- Purpose: pierce the foil inside a cartridge's nozzle, using the caulk gun itself.
- Datum: the centre of a vertical rivet under the barrel's front end, 7.5 mm behind the gun's front face.
- Rivet: 4.2 mm shoulder, 9.5 mm head. Between head and barrel there are 2.55 mm, shared with a friction washer that needs 0.75 mm.
- Motion: swings 180°, from stowed, pointing back under the barrel, to pointing straight ahead.
- Stowed, it passes under a rib that reaches 0.6 mm below the face the washer sits on.
- Reach: foil 70 mm ahead of the gun's front face, down a narrow plastic nozzle.
- Push: 20 N on the tip.
- Kept outdoors and in damp vans; 500,000 a year.

A single length of wire can be both hinge and spike, so that is all this part is: 1.8 mm hard-drawn C45 with an eye at one end and a point at the other, zinc plated.

The tip is 86 mm from the rivet, which puts it 78.5 mm ahead of the gun. With the eye hinged and the tip guided by the nozzle, the wire buckles at π² × 205,000 × 0.515 / 86² = about 140 N, well above the push. The 1.8 mm just fills the height that the washer leaves.

The eye is 4.8 mm inside, so it turns freely on the 4.2 mm shoulder, and 8.4 mm outside, so the rivet's head covers it. It is curled through 300°; the opening left is too narrow for the shoulder to slip out.

The end is ground at a 40° slant, which gives a point in one cut.

CAD program (CadQuery, mm):

```python
"""Puncture pin."""

import math

import cadquery as cq

WIRE_D, WIRE_L, POINT_ANGLE = 1.8, 86, 40
EYE_R = 3.3
EYE_ANGLE = 300

# The wire starts a little long, and the slanted cut brings it to length
start = WIRE_L + WIRE_D
eye_mid = math.radians(90 + EYE_ANGLE / 2)
eye_end = math.radians(90 + EYE_ANGLE)

path = (
    cq.Workplane("XY")
    .moveTo(start, EYE_R)
    .lineTo(0, EYE_R)
    .threePointArc(
        (EYE_R * math.cos(eye_mid), EYE_R * math.sin(eye_mid)),
        (EYE_R * math.cos(eye_end), EYE_R * math.sin(eye_end)),
    )
)
pin = (
    cq.Workplane("YZ", origin=(start, EYE_R, 0))
    .circle(WIRE_D / 2)
    .sweep(path)
)

point_cut = (
    cq.Workplane("XY", origin=(WIRE_L, 0, -WIRE_D / 2))
    .transformed(rotate=(0, POINT_ANGLE, 0))
    .rect(20, 20)
    .extrude(10)
)

result = pin.cut(point_cut)
```
